The rotor of a small outrunner motor turns on this shaft at up to 18,000 rpm. All heights are from the motor's mounting face, z = 0.

- Two ball bearings, 2 x 5 x 2.5 mm, at z = 1.4 to 3.9 and 12.4 to 14.9. Their outer rings are fixed, and the shaft must slide through the inner ones by hand.
- Rotor cap: aluminium, 2.00 mm hole from z = 16.0 to 20.2, where its pilot ends. A propeller part sits 0.2 mm above the pilot. The cap must stay on the shaft for good.
- Below the lower bearing lies a 0.3 mm shim, then a standard 1.5 mm E-clip, 0.4 thick, which takes the propeller's pull of 3.5 N and about 8 N from a rubber ring squeezed between the cap and the upper bearing.
- The mounting pad has a 4 mm relief hole under the shaft.
- The propeller's torque passes through the cap, not the shaft.
- Pupils remove and refit the rotor in lessons.
- 480 a year.

One end must slide and the other must hold, so the shaft has two diameters. It runs at 1.99 mm through both bearings. From z = 15.4 it is 2.02 mm, a 0.02 mm press in the cap's hole. A short taper joins the two below the hole, and the bevelled top starts the press straight.

The top ends flush with the pilot at z = 20.2. A flat anvil under the pilot therefore stops the pressing at the right depth, and nothing touches the propeller part above.

The clip's groove is 1.5 mm in diameter and 0.5 wide, from z = 0.7, so the clip lies directly under the shim. Pull and rubber ring together give only 11.5 N / 1.77 mm² = 6.5 MPa at the groove. The shaft ends at z = -0.2, inside the relief hole, which leaves 0.9 mm of steel below the groove.

It is turned from stainless steel 420, hardened so that repeated removal doesn't score it, and ground where bearings and cap sit.

The model, in build123d:

```python
"""Shaft."""

from build123d import *

CLIP_ROOM_H = 1.4
SHAFT_D = 2
SHIM_T = 0.3
CLIP_T = 0.4
GROOVE_D = 1.5
GROOVE_W = 0.5
CAP_TOP = 18.2
CAP_CEILING = 15.2
PILOT_H = 2
PRESS = 0.02
SLIP = 0.01
SHAFT_FIT = SHAFT_D + PRESS
SHAFT_RUN = SHAFT_D - SLIP
LEAD_IN = 0.3
HOLE_EDGE = 0.2
SHAFT_EDGE = 0.15
SHAFT_Z, SHAFT_TOP = -0.2, CAP_TOP + PILOT_H  # pressed in until it meets the anvil on which the pilot stands
GROOVE_Z = CLIP_ROOM_H - SHIM_T - CLIP_T


def lathe_piece(*points):
    """The solid that a half section (r, z) sweeps about z."""
    with BuildPart() as piece:
        with BuildSketch(Plane.XZ):
            Polygon(*points, align=None)
        revolve(axis=Axis.Z)
    return piece.part


r, groove, edge = SHAFT_RUN / 2, GROOVE_D / 2, SHAFT_EDGE

result = lathe_piece((0, SHAFT_Z), (r - edge, SHAFT_Z), (r, SHAFT_Z + edge), (r, GROOVE_Z), (groove, GROOVE_Z), (groove, GROOVE_Z + GROOVE_W), (r, GROOVE_Z + GROOVE_W),
                   (r, CAP_CEILING), (SHAFT_FIT / 2, CAP_CEILING + HOLE_EDGE), (SHAFT_FIT / 2, SHAFT_TOP - LEAD_IN), (r - edge, SHAFT_TOP), (0, SHAFT_TOP))
```
